Requirements for a fixed tube in the hollow wrist of a welding robot. It separates the torch cable, which slides and twists inside it, from greased gears outside.

Positions run forward along the axis from a shoulder in the wrist's aluminium body, at 0:
- Seat in the body: 39.94 mm bore, from 0 to 10.5 mm. Behind the shoulder the cable's way is 35 mm wide.
- Gears and a reducer turn round the tube at up to 3600 rpm; their smallest bore is 41 mm.
- A rubber lip seal for a 40 mm shaft sits from 89.5 to 96.5 mm in the tool flange, and turns at up to 71 rpm.
- The flange's bore round the tube is 42 mm and opens into a recess at 107 mm, which the tube must not reach.
- The cable's end fittings must pass without catching.
- Side pull of the cable: take 50 N at the free end.

The background is a welding shop with dust and spatter. The robot is built 300 times a year.

The seal and the seat fix the outside at 40 mm, which gives 0.06 mm of interference in the body and leaves 0.5 mm to the spinning bore. The inside is my choice. At 36 mm it is wider than the 35 mm way behind it, so a fitting pushed forward meets no edge, and a 2 mm wall remains. Pulled back, a fitting would catch on the tube's front end and on the 0.5 mm ledge at the shoulder, so the cable must be drawn out forward too.

That wall is stiff enough to stand on one end: 50 N moves the tip by 50 × 89.5³ / (3 × 193 000 × 43 200) = 0.0014 mm.

I take stainless 304 because the bore stays dry and is rubbed by the cable, and rust on the outside would wear the seal. At 71 rpm the lip slides at only 0.15 m/s, but plain 304 is too soft for it: it has less than 20 HRC, and a lip that dust can reach wants about 45 HRC, or it wears a groove and lets the grease out. So the front 15 mm is turned down to 39.9 mm, hard-chromed, ground back to 40 mm, which leaves 0.05 mm of chrome all round, and polished. Hard chrome has over 60 HRC, and it reaches from 85 to 100 mm, so the whole seal lies on it. The model below shows the finished size, which is 40 mm from end to end.

The tube is 100 mm long and ends 3.5 mm past the seal. Its front edge has a 1 mm chamfer, and its rear edge a 0.6 mm chamfer to start the press fit. The front chamfer alone may fold the lip at assembly: it starts at 38 mm and rises at 45°, where a seal for 40 mm wants 37 mm and at most 30°. So the flange goes on over a thin tapered mounting sleeve, at most 41 mm wide, which is then drawn out forward through the 42 mm bore. The part is turned from tube, which leaves little to bore out.

The part in build123d (millimetres):

```python
"""Liner. z runs forward along the axis; the shoulder in the body, the brief's 0, lies at z = 12."""

import math
from collections import namedtuple
from build123d import *

LEAD_IN = 0.6  # chamfer on seats and spigots
SLIP = 0.04


def polar(r, angle, centre=(0, 0)):
    return centre[0] + r * math.cos(math.radians(angle)), centre[1] + r * math.sin(math.radians(angle))


Servo = namedtuple("Servo", "frame flange pilot pilot_h pcd screw shaft shaft_l key key_l stator brake encoder")
FRAME_130 = dict(frame=130, flange=12, pilot=110, pilot_h=5, pcd=145, screw=8, shaft=22, shaft_l=50, key=6, key_l=32)
J1_SERVO = Servo(**FRAME_130, stator=116, brake=34, encoder=24)
SERVO_COLLAR_H = 8  # shoulder on the shaft of frame 130
J1_INPUT = 90
J1_INPUT_L = 32
Wave = namedtuple("Wave", "od flange pcd screw body depth out_z out_d out_pcd out_n out_m bore shaft in_d in_pcd in_m ratio")
J4_WAVE = Wave(147, 11, 132, 5, 115, 32.5, 25, 102, 93, 8, 5, 56, 64, 72, 64, 4, 50)
J5_WAVE = Wave(95, 8, 84, 3, 74, 25.5, 19, 62, 46, 8, 4, 21, 26, 34, 27.5, 3, 80)
J6_WAVE = Wave(93, 7, 86, 3, 78, 28.5, 20, 70, 62, 6, 3, 41, 46, 54, 0, 0, 50)
WAVE_INPUT, WAVE_SPIGOT = 7, 3  # how far the input stands out; depth of the recesses that centre on input and output
BELT_PITCH = 5
BELT_LAND = 0.57
PULLEY_TEETH, J4_PULLEY_TEETH = 30, 60
PULLEY_FACE = 11
J1_SEAT = 140  # where the reducer's case meets the turntable
DECK_SEAT = 62
SLEEVE_D = 60
SLEEVE_BORE = 54
SLEEVE_FLANGE = 90
SLEEVE_T = 6
SLEEVE_TOP = 226
GEAR_MODULE, GEAR_TEETH, PINION_TEETH = 2, 92, 33
J1_MOTOR_Z = 226
GEAR_Z, GEAR_W, GEAR_BORE = 170, 18, 64
PINION_Z = 169
PINION_W = 20
PINION_HUB = 42
HOUSING_Y = (80, 265)
J4_FLANGE_Y = 116
J4_OUTPUT = J4_FLANGE_Y + J4_WAVE.out_z
J4_INPUT = J4_FLANGE_Y - J4_WAVE.depth - WAVE_INPUT
J4_BEARING = (80, 100, 10, 88)
J4_BEARING_Y = 243
J4_JOURNAL, J4_COLLAR = J4_BEARING[0] + 0.01, (84, 2)  # k5; the outer ring floats in its H7 bore
BELT_COVER_H = 37
BELT_COVER_Y = HOUSING_Y[0] - BELT_COVER_H
J4_SLEEVE_D = 54
J4_SLEEVE_BORE = 50
J4_SLEEVE_FLANGE = 82
J4_SLEEVE_T = 5
J4_SLEEVE_END = 160
J4_BELT_Y = 65
J4_SHAFT_FLANGE = 112
J4_SHAFT_T = 8
J4_SHAFT_BODY = 70
J4_WAIST_Y = 226
ADAPTER_Y = 269
J5_SEAT, J5_BELT_X, J6_BELT_X = 69.5, 107, 122
J5_OUTPUT, J5_INPUT = J5_SEAT - J5_WAVE.out_z, J5_SEAT + J5_WAVE.depth + WAVE_INPUT
SEAT_D = 96
SEAT_X = 38
SEAT_NOSE = 36
SEAT_NOSE_X = 34.5
DRIVE_D, DRIVE_BODY, DRIVE_X, DRIVE_SEAL = 12, 14, (27.5, 123.5), (14, 22, 4)
DRIVE_SEAT, DRIVE_END, INNER_SEAT = 12.01, 11.98, 27.98  # k5 under the bearings, g6 under the hubs, N7 round the 6001
INNER_BEARING, OUTER_BEARING, OUTER_BEARING_X = (12, 28, 8, 17.1), (12, 21, 5, 14.9), 96  # 6001 and 6801
END_WASHER, WASHERS_X, J6_HUB_X = (4.3, 16, 1.2), (27, 124), 113
J6_SEAT, J6_SEAL = 81.5, (80, 100, 10)
J6_OUTPUT = J6_SEAT + J6_WAVE.out_z
LINER_D, LINER_BORE, LINER_Y, LINER_SEAL = 40, 36, (12, 112), (40, 52, 7)
FLANGE_Y = 125
FLANGE_PILOT = 55
FLANGE_RECESS = 45
FLANGE_PILOT_H = 4
FLANGE_FLOOR = 119
FLANGE_BORE = 42
MOUNT_D = 96
MOUNT_L = 54
MOUNT_BORE = 38
SENSOR_Y = FLANGE_Y + MOUNT_L


def wrapped(circles, inset=0):
    """The outline of a band laid anticlockwise round circles (u, v, r); it passes inside those of negative r."""
    spans = []
    for (u0, v0, r0), (u1, v1, r1) in zip(circles, circles[1:] + circles[:1]):
        out = math.degrees(math.atan2(v1 - v0, u1 - u0) - math.acos((r0 - r1) / math.hypot(u1 - u0, v1 - v0)))
        spans.append((out, polar(r0 - inset, out, (u0, v0)), polar(r1 - inset, out, (u1, v1))))
    edges = []
    for (u, v, r), (before, _, start), (after, end, on) in zip(circles, spans[-1:] + spans, spans):
        if math.dist(start, end) > 1e-6:
            middle = before + ((after - before) % 360 if r > 0 else -((before - after) % 360)) / 2
            edges.append(Edge.make_three_point_arc(start, polar(r - inset, middle, (u, v)), end))
        edges.append(Edge.make_line(end, on))
    return Face(Wire(edges))


def outline(corners, inset=0):
    """A face through corners (u, v) or (u, v, radius), set in all round by inset."""
    if sum(a[0] * b[1] - b[0] * a[1] for a, b in zip(corners, corners[1:] + corners[:1])) < 0:
        corners = corners[::-1]
    circles = []
    for a, b, c in zip(corners[-1:] + corners, corners, corners[1:] + corners[:1]):
        into, out = math.atan2(b[1] - a[1], b[0] - a[0]), math.atan2(c[1] - b[1], c[0] - b[0])
        turn = (out - into + math.pi) % math.tau - math.pi
        r = b[2] if len(b) > 2 else 0
        r = math.copysign(max(r - math.copysign(1, turn) * inset, 0), turn) if r else 0
        circles.append((*polar((r + inset) / math.cos(turn / 2), math.degrees(into + turn / 2) + 90, b), r))
    return wrapped(circles)


def broken(profile):
    """A turning profile of (diameter, height) or (diameter, height, chamfer) as plain (radius, height) points."""
    points = [(p[0] / 2, p[1]) for p in profile]
    out = []
    for a, b, c, given in zip(points[-1:] + points, points, points[1:] + points[:1], profile):
        cut = given[2] if len(given) > 2 else 0
        out += [tuple(q + (p - q) * cut / math.dist(b, n) for p, q in zip(n, b)) for n in (a, c)] if cut else [b]
    return [p for p, q in zip(out, out[1:] + out[:1]) if math.dist(p, q) > 1e-6]


def turned(profile, at=Location(), mode=Mode.ADD):
    """Revolves a turning profile about the z of the frame at."""
    revolve(at * (Plane.XZ * outline(broken(profile))), Axis(at.position, Plane(at).z_dir), mode=mode)


def pulley_d(teeth):
    return teeth * BELT_PITCH / math.pi - 2 * BELT_LAND


PINION_TOP = J1_MOTOR_Z - SERVO_COLLAR_H


def flanged_tube(bore, d, flange, foot, thick, end):
    return [(bore, foot, 2), (flange, foot, LEAD_IN), (flange, foot + thick), (d, foot + thick), (d, end, 1), (bore, end, LEAD_IN)]


PROFILES = {
    "Centre gear": [(GEAR_BORE, J1_SEAT + J1_INPUT_L), (J1_INPUT, J1_SEAT + J1_INPUT_L), (J1_INPUT, GEAR_Z, LEAD_IN), (GEAR_MODULE * (GEAR_TEETH + 2), GEAR_Z),
                    (GEAR_MODULE * (GEAR_TEETH + 2), GEAR_Z + GEAR_W), (GEAR_BORE, GEAR_Z + GEAR_W, 1)],
    "Pinion": [(J1_SERVO.shaft, PINION_Z), (GEAR_MODULE * (PINION_TEETH + 2), PINION_Z), (GEAR_MODULE * (PINION_TEETH + 2), PINION_Z + PINION_W), (PINION_HUB, PINION_Z + PINION_W),
               (PINION_HUB, PINION_TOP, 1), (J1_SERVO.shaft, PINION_TOP, LEAD_IN)],
    "J1 sleeve": flanged_tube(SLEEVE_BORE, SLEEVE_D - SLIP, SLEEVE_FLANGE, DECK_SEAT - SLEEVE_T, SLEEVE_T, SLEEVE_TOP),
    "J4 sleeve": flanged_tube(J4_SLEEVE_BORE, J4_SLEEVE_D - SLIP, J4_SLEEVE_FLANGE, BELT_COVER_Y - J4_SLEEVE_T, J4_SLEEVE_T, J4_SLEEVE_END),
    "J4 pulley": [(J4_WAVE.bore, J4_BELT_Y - PULLEY_FACE / 2), (pulley_d(J4_PULLEY_TEETH), J4_BELT_Y - PULLEY_FACE / 2), (pulley_d(J4_PULLEY_TEETH), J4_BELT_Y + PULLEY_FACE / 2),
                  (J4_WAVE.in_d + 8, J4_BELT_Y + PULLEY_FACE / 2), (J4_WAVE.in_d + 8, J4_INPUT + WAVE_SPIGOT), (J4_WAVE.in_d, J4_INPUT + WAVE_SPIGOT, LEAD_IN), (J4_WAVE.in_d, J4_INPUT), (J4_WAVE.bore, J4_INPUT)],
    "J4 shaft": [(J4_WAVE.bore, J4_OUTPUT, LEAD_IN), (J4_WAVE.out_d, J4_OUTPUT), (J4_WAVE.out_d, J4_OUTPUT - WAVE_SPIGOT, LEAD_IN), (J4_SHAFT_FLANGE, J4_OUTPUT - WAVE_SPIGOT, LEAD_IN),
                 (J4_SHAFT_FLANGE, J4_OUTPUT + J4_SHAFT_T, LEAD_IN), (J4_SHAFT_BODY, J4_OUTPUT + J4_SHAFT_T), (J4_SHAFT_BODY, J4_WAIST_Y), (J4_COLLAR[0], J4_BEARING_Y - J4_COLLAR[1]),
                 (J4_COLLAR[0], J4_BEARING_Y), (J4_JOURNAL, J4_BEARING_Y), (J4_JOURNAL, ADAPTER_Y + WAVE_SPIGOT, 1), (J4_WAVE.bore, ADAPTER_Y + WAVE_SPIGOT, LEAD_IN)],
    "J5 pulley": [(DRIVE_BODY + 2, J5_INPUT), (J5_WAVE.in_d, J5_INPUT), (J5_WAVE.in_d, J5_INPUT - WAVE_SPIGOT, LEAD_IN), (J5_WAVE.in_d + 6, J5_INPUT - WAVE_SPIGOT), (J5_WAVE.in_d + 6, J5_BELT_X - PULLEY_FACE / 2),
                  (pulley_d(PULLEY_TEETH), J5_BELT_X - PULLEY_FACE / 2), (pulley_d(PULLEY_TEETH), J5_BELT_X + PULLEY_FACE / 2), (DRIVE_BODY + 2, J5_BELT_X + PULLEY_FACE / 2)],

    "J6 pulley": [(DRIVE_D, J6_HUB_X, 0.4), (2 * DRIVE_D, J6_HUB_X), (2 * DRIVE_D, J6_BELT_X - PULLEY_FACE / 2), (pulley_d(PULLEY_TEETH), J6_BELT_X - PULLEY_FACE / 2), (pulley_d(PULLEY_TEETH), J6_BELT_X + PULLEY_FACE / 2),
                  (END_WASHER[1] + 2, J6_BELT_X + PULLEY_FACE / 2, LEAD_IN), (END_WASHER[1] + 2, WASHERS_X[1]), (DRIVE_D, WASHERS_X[1])],
    "Pulley spacer": [(DRIVE_D + 0.1, OUTER_BEARING_X + OUTER_BEARING[2], 0.3), (OUTER_BEARING[3] - 0.1, OUTER_BEARING_X + OUTER_BEARING[2]), (OUTER_BEARING[3] - 0.1, J6_HUB_X), (DRIVE_D + 0.1, J6_HUB_X, 0.3)],
    "Drive shaft": [(0, DRIVE_X[0]), (DRIVE_END, DRIVE_X[0], 0.4), (DRIVE_END, SEAT_X), (DRIVE_SEAT, SEAT_X), (DRIVE_SEAT, SEAT_X + INNER_BEARING[2]), (DRIVE_BODY, SEAT_X + INNER_BEARING[2], 0.4),
                    (DRIVE_BODY, OUTER_BEARING_X), (DRIVE_SEAT, OUTER_BEARING_X), (DRIVE_SEAT, OUTER_BEARING_X + OUTER_BEARING[2]), (DRIVE_END, OUTER_BEARING_X + OUTER_BEARING[2]),
                    (DRIVE_END, DRIVE_X[1], 0.4), (0, DRIVE_X[1])],
    "Bearing seat": [(INNER_SEAT, SEAT_NOSE_X, 0.5), (SEAT_NOSE, SEAT_NOSE_X, LEAD_IN), (SEAT_NOSE, SEAT_X), (SEAT_D - SLIP, SEAT_X, LEAD_IN), (SEAT_D - SLIP, J5_OUTPUT + WAVE_SPIGOT, LEAD_IN),
                     (J5_WAVE.out_d, J5_OUTPUT + WAVE_SPIGOT, LEAD_IN), (J5_WAVE.out_d, J5_OUTPUT), (DRIVE_SEAL[1], J5_OUTPUT, 0.4), (DRIVE_SEAL[1], SEAT_X + INNER_BEARING[2], 0.5), (INNER_SEAT, SEAT_X + INNER_BEARING[2])],
    "Tool flange": [(LINER_SEAL[1], J6_OUTPUT, LEAD_IN), (J6_WAVE.out_d, J6_OUTPUT), (J6_WAVE.out_d, J6_OUTPUT - WAVE_SPIGOT, LEAD_IN), (J6_SEAL[0], J6_OUTPUT - WAVE_SPIGOT, 1), (J6_SEAL[0], FLANGE_Y, LEAD_IN),
                    (FLANGE_PILOT, FLANGE_Y), (FLANGE_PILOT, FLANGE_Y + FLANGE_PILOT_H, LEAD_IN), (FLANGE_RECESS, FLANGE_Y + FLANGE_PILOT_H, LEAD_IN), (FLANGE_RECESS, FLANGE_FLOOR), (FLANGE_BORE, FLANGE_FLOOR, LEAD_IN),
                    (FLANGE_BORE, J6_OUTPUT + LINER_SEAL[2]), (LINER_SEAL[1], J6_OUTPUT + LINER_SEAL[2])],
    "Liner": [(LINER_BORE, LINER_Y[0], 0.3), (LINER_D, LINER_Y[0], LEAD_IN), (LINER_D, LINER_Y[1], 1), (LINER_BORE, LINER_Y[1], LEAD_IN)],
    "Torch mount": [(MOUNT_BORE, FLANGE_Y + FLANGE_PILOT_H + 1, 2), (FLANGE_PILOT + SLIP, FLANGE_Y + FLANGE_PILOT_H + 1), (FLANGE_PILOT + SLIP, FLANGE_Y, LEAD_IN), (MOUNT_D, FLANGE_Y, 2), (MOUNT_D, SENSOR_Y, 2),
                    (MOUNT_BORE, SENSOR_Y, LEAD_IN)]}

with BuildPart() as liner:  # keeps the torch cable from the mitre gears, and their grease in
    turned(PROFILES["Liner"])  # finished size; the front 15 mm is hard-chromed, 0.05 thick, for the lip seal

result = liner.part
```
